This plate closes the underside of a racing quadcopter's frame and carries its battery. Datum: craft centre, x forward, y left.

Four 6 mm thick arms lie on it. M3 countersunk screws come up through it at (±29, ±4.6) and (±45, ±4.6), which locate the arms, and at (±34, ±18), which only clamp. Near each of those last four, an arm root can push the plate down with 120 N. The heads must not stand proud, because the pack sits just below.

Button-head screws above the plate at (±15.25, ±15.25) need a 2 mm key from below. A small skid hangs from two M3 screws at (-17, ±7.5), which need threads here. A 20 mm strap loops round the plate near mid-length and mustn't creep along it. Crashes and dry grass are normal. We need 300 a year.

The plate needs many accurate holes, flush heads and little weight. I rout it from 3 mm phenolic laminate, underside up, so that drilling, countersinking and the outline share one set-up.

Its outline is 100 by 59 mm with cut corners, which covers every screw. The eight locating holes are 3.1 mm and the four clamping holes 3.4 mm. All are countersunk to 6.8 mm. At a clamping hole 1.3 mm of straight wall remains, so 120 N shears π x 3.4 x 1.3 = 14 mm² at about 9 MPa.

Laminate holds small threads poorly, so the skid's two holes are 4.2 mm, for pressed-in steel nuts. The same drill makes the four key holes. A notch 2 mm deep in each long side keeps the strap near the middle.

CAD program (CadQuery, mm):

```python
"""Bottom plate."""

import cadquery as cq

PLATE_T = 3
ROOT_BOLTS, ROOT_HOLE = [(29, 4.6), (45, 4.6)], 3.1  # two M3 in close holes set each arm; the clamping screw at (±34, ±18) is its third
BOTTOM_OUTLINE = [(50, 9, 4), (43, 29.5, 4), (12.5, 29.5, 2), (10, 27.5, 3)]  # notched for the strap
M3_CLEAR = 3.4
M3_SINK = 6.8
NUT_HOLE = 4.2
CAGE_IN, SIDE_T = 14.5, 7
SIDE_MID = CAGE_IN + SIDE_T / 2
FOOT_X = [34, -34, -72]
SKID_BOLT = (-17, 7.5)
STACK = 30.5
CORNERS = {"front right": (1, -1), "rear right": (-1, -1), "rear left": (-1, 1), "front left": (1, 1)}


def four(x, y):
    return [(sx * x, sy * y) for sx, sy in CORNERS.values()]


def pair(x, y):
    return [(x, -y), (x, y)]


def whole(quarter):
    """The corners of an outline that is symmetric both ways, from those of one quarter."""
    half = quarter + [(-x, y) for x, y in quarter[::-1]]
    return half + [(x, -y) for x, y in half[::-1]]


def upright_at(x, y):
    """Picks the upright edges at (±x, ±y)."""
    return lambda e: abs(abs(e.Center().x) - x) < 0.01 and abs(abs(e.Center().y) - y) < 0.01


ROOT_HOLES = [hole for bolt in ROOT_BOLTS for hole in four(*bolt)]
STACK_HOLES = four(STACK / 2, STACK / 2)

plate = (
    cq.Workplane("XY")
    .polyline(whole([(x, y) for x, y, _ in BOTTOM_OUTLINE]))
    .close()
    .extrude(PLATE_T)
)
for x, y, radius in BOTTOM_OUTLINE:
    plate = plate.edges("|Z").filter(upright_at(x, y)).fillet(radius)

plate = (
    plate.faces("<Z")
    .workplane(origin=(0, 0, 0))
    .pushPoints(ROOT_HOLES)
    .cskHole(ROOT_HOLE, M3_SINK, 90)
    .faces("<Z")
    .workplane(origin=(0, 0, 0))
    .pushPoints(four(FOOT_X[0], SIDE_MID))
    .cskHole(M3_CLEAR, M3_SINK, 90)
    .faces(">Z")
    .workplane(origin=(0, 0, 0))
    .pushPoints(pair(*SKID_BOLT) + STACK_HOLES)  # the skid's nuts, and a way for the key to each stack screw
    .hole(NUT_HOLE)
)

result = plate
```
